This is the rear cover over the toothed belt drive of a bench sander; it keeps fingers and dust out. It sits on the flat rim of a cast shroud. Measure from the motor's axis and from that rim. The drum's axis is 152.6 mm away; the rim has 25.6 mm radius round the motor's, straight sides, and 27.6 mm radius round the drum's. On the line between the axes, at 60 and 96 mm, the shroud has posts level with the rim, with 3.8 mm pilot holes 9 mm deep.

Turning parts to clear: at the drum, 19.2 mm radius up to 25 mm above the rim, and a screw head up to 29.9 mm; at the motor, 16 mm radius and 27.9 mm, shifting 2 mm either way along the line. A retaining ring of 21.6 mm radius stands 1.9 mm above the rim at the drum. The belt's teeth stay at least 10.8 mm from the centre line. No load but knocks. 20,000 a year.

A deep, closed shape with no load suits injection-moulded ABS. The cover is 51.2 mm wide, so its sides run on flush from the rim's; at the drum it stands 2 mm inside the edge. Walls are 2 mm with 1.5 degrees of draft.

It is 33 mm high, with its roof 31 mm above the rim. That leaves 1.1 mm over the drum's screw head, the tightest place. Beside the retaining ring there are 2 mm.

Screws from the roof down to the posts would have to be over 30 mm long. Instead, two wells run down between the belt's strands and end in a floor 2.5 mm thick, so a 4.2 x 9.5 mm tapping screw gets 7 mm into the post. The wells are 15 mm outside at the roof, which leaves at least 3 mm to the belt's teeth, and they taper with the draft so that the mould opens straight.

The model, in OpenSCAD:

```openscad
// Drive cover.

$fn = 96;

motor_z = 106;
drum_x = -86;
drum_z = 232;
centres = norm([drum_x, drum_z - motor_z]);
shroud_r = 26;
drive_cover_holes = [[60, 0], [96, 0]];
drive_cover_height = 33;
eps = 0.01;

// Drafted slot block, set in from the shroud's outline, with its top edges rounded.
// Its drafted walls carry on below z = 0 by the given depth.
module shroud(inset, below = 0) {
    taper = 1.5;
    steps = 16;
    r = shroud_r - inset;
    height = drive_cover_height + 0.4 - inset;
    fillet = 3.4 - inset;
    fillet_z = height - fillet;
    fillet_x = r - fillet_z * tan(taper) - fillet / cos(taper);

    profile = concat(
        [[0, -below], [r + below * tan(taper), -below]],
        [for (i = [0 : steps])
            let (a = taper + (90 - taper) * i / steps)
            [fillet_x + fillet * cos(a), fillet_z + fillet * sin(a)]],
        [[0, height]]
    );

    hull()
        for (x = [0, centres])
            translate([x, 0, 0])
                rotate_extrude()
                    polygon(profile);
}

// Round posts at the cover's holes, d across at z0 and narrowing by the draft down to z1.
module posts(d, z0, z1, draft) {
    height = z0 - z1;
    for (p = drive_cover_holes)
        translate([p[0], p[1], z1])
            cylinder(h = height, r1 = d / 2 - height * tan(draft), r2 = d / 2);
}

module cover() {
    difference() {
        union() {
            difference() {
                shroud(0.4);
                shroud(2.4, below = eps);
            }
            posts(15, drive_cover_height - 1, 0, 1.5);
        }
        posts(11, drive_cover_height + eps, 2.5, 1.5);
        for (p = drive_cover_holes)
            translate([p[0], p[1], -eps])
                cylinder(h = 2.5 + 2 * eps, d = 4.6);
    }
}

cover();
```
